One shaft carries everything that turns in a 3 kW servo motor, at up to 3,000 r/min. Measured from the mounting face, z outward, its neighbours are the machine's coupling on a plain 35 mm +0.010/0 end from z = 9 to 79; an oil seal on 40 mm from z = −4.3 to 2.7; a 40 mm bore bearing from −6.7 to −29.7, held both ways; a rotor core with a 46 H7 bore from −32.5 to −108.5; a 30 mm bore bearing from −112 to −128; a brake hub with a 25 mm bore from −133 to −160, on an 8 × 7 × 25 key, with a 25 × 1.2 circlip behind it; a dust seal on 20 mm with its lip near −176; and an encoder coupling with a slot 7.2 mm wide from −181.8 to −186.8. It bears 2,060 N across at z = 39.5, 980 N inward, 64 N m from the core and 63 N m from the brake; 6,000 a year.

Diameters fall from a collar behind the front bearing to both ends, so every neighbour slides on from its own side. C45 is turned from bar, hardened under the lips of both seals, then ground there and on the seats.

The oil seal's lead-in rises from 36.8 to 40 mm over 3.5 mm, from z = 5.2 to 1.7. That is 25° to the axis, where a lip takes 30° at most; a cone only 2.3 mm long would rise at 35°, and the lip might turn over. The front end stays 3.8 mm clear of the machine's coupling.

This collar, 52 mm across and only 2.8 mm wide, stops both the front bearing and the rotor core. A circlip in a 37.5 mm groove holds the bearing's other side. Bending there is 2,060 N × 46.2 mm, or 18 MPa before the notch is counted. The brake torque puts 21 MPa of torsion in the 25 mm seat, keyway not counted.

The core's seat is 46.05 mm js6, so at least 0.017 mm of shrink remains against H7. Both bearing journals are ground to k5. No wheel can grind into a sharp corner, which would also raise the stress, so the seats of both bearings, the core and the hub each meet their shoulder in an undercut DIN 509: F 0.6 × 0.3, but F 0.4 × 0.2 at the hub, whose shoulder is only 2 mm high and would lose nearly all its face to the larger one. The hub's leaves 24.6 mm, where the brake's torsion is 22 MPa.

The rear end is milled to a 7 mm tongue with 0.8 mm chamfers that find the slot. A centre hole at each end serves the grinding, and later guides the rotor into the stator.

CAD program (CadQuery, mm):

```python
"""Shaft."""

import math
import cadquery as cq

LEAD = 0.5
FLANGE_T = 18
FRAME_L = 96
BRACKET_L = 29.5
HOUSING_L = 44
PAD_H = 7
FRAME_AT = -FLANGE_T
BRACKET_AT = FRAME_AT - FRAME_L
HOUSING_AT = BRACKET_AT - BRACKET_L
BACK_AT = HOUSING_AT - HOUSING_L
BASE_AT = BACK_AT - PAD_H
FRONT_BEARING = (40, 90, 23)
FRONT_BEARING_AT = -6.7
COLLAR_AT = FRONT_BEARING_AT - FRONT_BEARING[2]
REAR_BEARING = (30, 62, 16)
REAR_BEARING_AT = -112
DUST_SEAL = (20, 35, 7)
ENCODER_HEAD_AT = 0
TONGUE_D, TONGUE_W, TONGUE_H, TONGUE_LEAD = 16, 7, 5, 0.8
CROSS_L = 12
CROSS_PLAY = 0.75
SHEET = 0.5
LAYERS = 146
STACK_AT = -34
STACK = LAYERS * SHEET
SHAFT_D = 35
SHAFT_OUT = 79
SHAFT_SHOULDER = 5.2
SEAL_NOSE = (36.8, 3.5)  # the lead-in for the oil seal's lip: small diameter, from DIN 3760, and length, which gives 25 degrees
UNDERCUT, HUB_UNDERCUT = (0.6, 0.3, 2.5, 2.1), (0.4, 0.2, 2, 1.1)  # DIN 509 F: radius, depth, length along the seat, height up the shoulder from the undercut's floor
FRONT_CENTRE, REAR_CENTRE, CENTRE_ANGLE, CENTRE_POINT = (4, 8.5, 7.4), (2, 4.25, 3.7), 60, 118  # DIN 332 A: pilot, mouth, depth
JOURNAL_FIT = 0.01
COLLAR_D = 52
CORE_BORE = 46
CORE_FIT = 0.05
REAR_COLLAR_D = 37
BALANCE_T = 1.5
HUB_BORE = 25
HUB_AT = -133
HUB_L = 27
HUB_FIT = 0.02
HUB_SEAT_END = -164
KEY = (8, 7, 25)
KEY_DEPTH = 4
CIRCLIPS = {40: (37.5, 1.85, 1.75, 4.4, 6, 5, 5.6, 2.5), 25: (23.9, 1.3, 1.2, 3, 4.4, 4, 4.2, 2), 8: (7.6, 0.9, 0.8, 1.5, 3.2, 2.4, 1.8, 1.2)}
CORE_AT, CORE_L = STACK_AT + BALANCE_T, STACK + 2 * BALANCE_T
KEY_AT = HUB_AT - HUB_L / 2
SHAFT_END = BASE_AT + ENCODER_HEAD_AT + CROSS_L + 2 * CROSS_PLAY


def lean(height, draft):
    return abs(height) * math.tan(math.radians(draft))


def turned(points):
    """A solid turned about Z, from the (r, z) points of its half section."""
    return cq.Workplane("XZ").polyline(points).close().revolve(360, (0, 0, 0), (0, 1, 0))


def ring(bore, outside, z0, z1):
    return turned([(bore / 2, z0), (outside / 2, z0), (outside / 2, z1), (bore / 2, z1)])


FRONT_JOURNAL, REAR_JOURNAL = FRONT_BEARING[0] + JOURNAL_FIT, REAR_BEARING[0] + JOURNAL_FIT
CORE_SEAT, HUB_SEAT = CORE_BORE + CORE_FIT, HUB_BORE + HUB_FIT
SHAFT_FRONT = [(SHAFT_D / 2 - 1, SHAFT_OUT), (SHAFT_D / 2, SHAFT_OUT - 1), (SHAFT_D / 2, SHAFT_SHOULDER), (SEAL_NOSE[0] / 2, SHAFT_SHOULDER), (FRONT_JOURNAL / 2, SHAFT_SHOULDER - SEAL_NOSE[1]),
               (FRONT_JOURNAL / 2, COLLAR_AT), (COLLAR_D / 2, COLLAR_AT)]
SHAFT_REAR = [(TONGUE_D / 2, SHAFT_END - TONGUE_H), (TONGUE_D / 2, SHAFT_END), (DUST_SEAL[0] / 2 - 1, SHAFT_END), (DUST_SEAL[0] / 2, SHAFT_END + 2.5), (DUST_SEAL[0] / 2, HUB_SEAT_END),
              (HUB_SEAT / 2 - LEAD, HUB_SEAT_END), (HUB_SEAT / 2, HUB_SEAT_END + LEAD), (HUB_SEAT / 2, HUB_AT), (REAR_JOURNAL / 2 - LEAD, HUB_AT), (REAR_JOURNAL / 2, HUB_AT + 1),
              (REAR_JOURNAL / 2, REAR_BEARING_AT), (REAR_COLLAR_D / 2, REAR_BEARING_AT), (REAR_COLLAR_D / 2, CORE_AT - CORE_L), (CORE_SEAT / 2 - LEAD, CORE_AT - CORE_L),
              (CORE_SEAT / 2, CORE_AT - CORE_L + 1), (CORE_SEAT / 2, CORE_AT), (COLLAR_D / 2, CORE_AT)]


def circlip_groove(shaft, z, way):
    groove, width = CIRCLIPS[shaft][:2]
    return ring(groove, shaft + 1, z, z + way * width)


def undercut(d, z, way, size):
    """Run-out for the wheel where a ground seat meets its shoulder at z: 15 degrees up to the seat, 8 up to the shoulder's face."""
    radius, depth, length, height = size
    floor, ramp, rise = d / 2 - depth, lean(depth, 75), lean(height, 8)
    line = [(d / 2 + depth, length + ramp), (floor, length - ramp), (floor, -rise), (floor + 2 * height, rise)]
    points = [(r, z + way * h) for r, h in line]
    section = (
        cq.Sketch()
        .polygon([*points, points[0]])
        .vertices(cq.selectors.NearestToPointSelector((*points[2], 0)))
        .fillet(radius)
    )
    return cq.Workplane("XZ").placeSketch(section).revolve(360, (0, 0, 0), (0, 1, 0))


def tongue_flats(root, way):
    """What the mill takes off both sides of a tongue, with the chamfers that lead it into its slot."""
    half, tip = TONGUE_W / 2, root + way * TONGUE_H
    return (
        cq.Workplane("YZ")
        .polyline([(half, root), (TONGUE_D, root), (TONGUE_D, tip), (half - TONGUE_LEAD, tip), (half, tip - way * TONGUE_LEAD)])
        .close()
        .extrude(TONGUE_D, both=True)
        .mirror("XZ", union=True)
    )


def centre_hole(size, z, way):
    pilot, mouth, depth = size[0] / 2, size[1] / 2, size[2]
    line = [(0, 0), (mouth, 0), (pilot, lean(mouth - pilot, 90 - CENTRE_ANGLE / 2)), (pilot, depth), (0, depth + lean(pilot, 90 - CENTRE_POINT / 2))]
    return turned([(r, z + way * h) for r, h in line])


shaft = turned([(0, SHAFT_OUT), *SHAFT_FRONT, *reversed(SHAFT_REAR), (0, SHAFT_END - TONGUE_H)])
shaft = shaft.cut(circlip_groove(FRONT_BEARING[0], FRONT_BEARING_AT, 1))
shaft = shaft.cut(circlip_groove(HUB_BORE, HUB_AT - HUB_L, -1))
for d, z, way, size in ((FRONT_JOURNAL, COLLAR_AT, 1, UNDERCUT), (CORE_SEAT, CORE_AT, -1, UNDERCUT), (REAR_JOURNAL, REAR_BEARING_AT, -1, UNDERCUT), (HUB_SEAT, HUB_AT, -1, HUB_UNDERCUT)):
    shaft = shaft.cut(undercut(d, z, way, size))
keyway = cq.Workplane("XZ", origin=(0, HUB_BORE / 2 - KEY_DEPTH, KEY_AT)).slot2D(KEY[2], KEY[0], 90).extrude(-KEY[1])
shaft = shaft.cut(keyway)
shaft = shaft.cut(tongue_flats(SHAFT_END, -1))
shaft = shaft.cut(centre_hole(FRONT_CENTRE, SHAFT_OUT, -1))
shaft = shaft.cut(centre_hole(REAR_CENTRE, SHAFT_END - TONGUE_H, 1))

result = shaft
```
